Between the head and body of a toy cat runs a visible collar that hides the joint while the head turns 30° each way above it. It stands on a flat of the torso that slopes 15° down to the front; from the middle of that flat, two vertical 2.2 mm holes lie 29 mm to either side, and a round well for the chin, 51 mm across, must stay free. The flat ends about 27 mm ahead of that point; below its edge the chest comes forward, to 29 mm ahead at 12.5 mm under the point. The head turns on a vertical axis 12 mm ahead of the same point, and its round underside is 1.7 mm above the point's level at a radius of 20 mm, 7.8 mm at 35 mm and 13.3 mm at 43 mm; the head is fitted last, and 100,000 sets are made a year.

The head comes down over this part, so it can do the fastening. I make the collar a loose ABS moulding that the head traps, with no screws or glue.

It is an oval ring, 66 mm across and 62.4 mm long, which leaves the chin's well free. The wall is 1.6 mm at mid height and drafted on both faces. Its foot is cut to the 15° slope. Two inner lugs carry 2 mm pegs for the torso's holes, which keep it from turning with the head.

The top follows the head's underside at a distance of 0.5 mm. That surface is round about the neck axis, so the gap stays the same as the head turns. The ring is about 4.4 mm high at the back and 8.5 mm in front, where its top is cut off parallel to the foot and stays a little further from the head. Lifted by 0.5 mm it touches the head, while the pegs reach 2.2 mm into the torso and so stay engaged. In front the ring stands out past the flat's edge, and a small tapered tab hangs down there, just before the chest, as decoration.

CAD program (build123d, mm):

```python
"""Collar. The middle of the torso's flat lies at (0, COLLAR_Y, COLLAR_Z); z points up and the front is toward -y."""

import math
from bisect import bisect
from functools import cache
from itertools import accumulate
from build123d import *

WALL = 1.6
DRAFT = 0.7
NECK_Y, HEAD_Z = -17, 114  # the head's origin
HEAD_R, HEAD_MID, HEAD_CROWN, HEAD_CHIN, HEAD_FULL = 57.5, 41.5, 60, 42.5, 2.3
HEAD_FLOOR = 1
COLLAR_Y, COLLAR_Z, COLLAR_SLOPE, COLLAR_HALF, COLLAR_LONG = -5, 114, 15, 33, 31.2
COLLAR_TAB = [(3.6, 101.5), (6, 106.3)]
COLLAR_PEG_X = 29


def sin(angle):
    return math.sin(math.radians(angle))


def cos(angle):
    return math.cos(math.radians(angle))


def tan(angle):
    return math.tan(math.radians(angle))


def both_sides(half):
    """A symmetric outline from its right half, listed upward."""
    return [*half, *((-u, *rest) for u, *rest in reversed(half) if u)]


def spot(axis, u, v, at):
    """The point (u, v) of the plane across an axis; u and v keep the order x, y, z."""
    return Vector({"x": (at, u, v), "y": (u, at, v), "z": (u, v, at)}[axis])


def outline(corners, axis, at, grow=0):
    """A closed wire through corners (u, v) or (u, v, radius), listed anticlockwise and moved out by grow."""
    points = [Vector(*c[:2]) for c in corners]
    runs = []
    for k, corner in enumerate(corners):
        come = (points[k] - points[k - 1]).normalized()
        go = (points[(k + 1) % len(points)] - points[k]).normalized()
        bend = math.atan2(come.cross(go).Z, come.dot(go))
        out = Vector(come.Y + go.Y, -come.X - go.X).normalized()
        apex = points[k] + out * (grow / math.cos(bend / 2))
        if len(corner) > 2 and corner[2]:
            radius = max(corner[2] + grow * math.copysign(1, bend), 0.15)
            leg = radius * math.tan(abs(bend) / 2)
            crown = apex - out * math.copysign(radius / math.cos(bend / 2) - radius, bend)
            runs.append([apex - come * leg, crown, apex + go * leg])
        else:
            runs.append([apex])
    runs = [[spot(axis, p.X, p.Y, at) for p in run] for run in runs]
    edges = []
    for run, following in zip(runs, runs[1:] + runs[:1]):
        if len(run) > 1:
            edges.append(Edge.make_three_point_arc(*run))
        edges.append(Edge.make_line(run[-1], following[0]))
    return Wire(edges)


def prism(corners, axis, tip, root, draft=DRAFT, grow=0):
    """An outline drawn along an axis: true to size at its tip, wider by the draft at its root."""
    return Solid.make_loft([outline(corners, axis, tip, grow), outline(corners, axis, root, grow + abs(root - tip) * tan(draft))], ruled=True)


def peg(d, axis, at, tip, root, draft=DRAFT):
    """A round boss or core pin along an axis: d across at its tip, wider by the draft at its root."""
    start, end = spot(axis, *at, tip), spot(axis, *at, root)
    plane, length = Plane(start, z_dir=end - start), abs(root - tip)
    return Solid.make_cone(d / 2, d / 2 + length * tan(draft), length, plane) if draft else Solid.make_cylinder(d / 2, length, plane)


def block(x0, x1, y0, y1, z0, z1):
    return Solid.make_box(abs(x1 - x0), abs(y1 - y0), abs(z1 - z0), Plane((min(x0, x1), min(y0, y1), min(z0, z1))))


def quadrant(a, b, n, steps):
    """Evenly spaced points from (a, 0) to (0, b) on an oval of fullness n (2 is an ellipse), the last left off."""
    fine = [(a * abs(cos(k * 0.3)) ** (2 / n), b * sin(k * 0.3) ** (2 / n)) for k in range(301)]
    run = [0, *accumulate(math.dist(p, q) for p, q in zip(fine, fine[1:]))]
    points = []
    for k in range(steps):
        i = bisect(run, run[-1] * k / steps) - 1
        share = (run[-1] * k / steps - run[i]) / (run[i + 1] - run[i])
        points.append(tuple(p + (q - p) * share for p, q in zip(fine[i], fine[i + 1])))
    return points


def oval(axis, at, u0, u1, v0, v1, n=2, mid=None, seam=2):
    """A smooth closed section, widest at v = mid; n is its fullness, or (above, below)."""
    u, half, mid = (u0 + u1) / 2, (u1 - u0) / 2, (v0 + v1) / 2 if mid is None else mid
    above, below = n if isinstance(n, tuple) else (n, n)
    upper, lower = quadrant(half, v1 - mid, above, 6), quadrant(half, mid - v0, below, 6)
    right = [(0, v0 - mid), *((a, -b) for a, b in lower[:0:-1]), *upper, (0, v1 - mid)]
    points = [spot(axis, u + a, mid + b, at) for a, b in both_sides(right)]
    return Wire([Edge.make_spline(points[seam:] + points[:seam], periodic=True, parameters=list(range(len(points) + 1)))])


COLLAR_PLANE = Pos(0, COLLAR_Y, COLLAR_Z) * Rot(COLLAR_SLOPE, 0, 0)


@cache
def head_ball(wall=0):
    radius, floor = HEAD_R - wall, HEAD_FLOOR + wall - 0.3
    crown, chin = HEAD_CROWN - wall, HEAD_CHIN - wall
    rim = radius * math.sqrt(1 - ((HEAD_MID - floor) / chin) ** 2)
    lower = [(r, HEAD_MID - h) for r, h in quadrant(radius, chin, 2, 9) if r > rim + 4]
    upper = [(r, HEAD_MID + h) for r, h in quadrant(radius, crown, HEAD_FULL, 10)]
    top = HEAD_MID + crown
    with BuildPart() as ball:
        with BuildSketch(Plane.XZ.rotated((0, 0, -80))):
            with BuildLine():
                Spline((rim, floor), *lower[:0:-1], *upper, (1, top))
                Polyline((1, top), (0, top), (0, floor), (rim, floor))
            make_face()
        revolve(axis=Axis.Z)
    return ball.part.solid()


def collar_ring(grow, lean=1):
    """The collar's outline drawn upward, narrower toward the top if lean is 1."""
    sizes = [(z, grow - lean * (z - COLLAR_Z) * tan(DRAFT)) for z in (98, 132)]
    return Solid.make_loft([oval("z", z, -COLLAR_HALF - g, COLLAR_HALF + g, COLLAR_Y - COLLAR_LONG - g, COLLAR_Y + COLLAR_LONG + g) for z, g in sizes], ruled=True)


def collar_tab():
    return prism(both_sides([*COLLAR_TAB, (COLLAR_TAB[1][0], 110)]), "y", -40, -30, 0)


with BuildPart() as collar:
    add(collar_ring(0))
    add(collar_ring(-WALL, -1), mode=Mode.SUBTRACT)
    add(block(-50, 50, -50, 50, -30, 0).moved(COLLAR_PLANE) - collar_tab(), mode=Mode.SUBTRACT)
    for s in (1, -1):  # lugs with pegs
        add(block(s * (COLLAR_PEG_X - 2), s * (COLLAR_HALF - 1), -3, 3, 0, 1.4).moved(COLLAR_PLANE))
        add(peg(2, "z", (s * COLLAR_PEG_X, COLLAR_Y), COLLAR_Z - 2.2, COLLAR_Z + 0.6, 0))
    add(head_ball(-0.5).moved(Pos(0, NECK_Y, HEAD_Z)), mode=Mode.SUBTRACT)
    add(block(-50, 50, -50, 50, 8.5, 40).moved(COLLAR_PLANE), mode=Mode.SUBTRACT)

result = collar.part
```
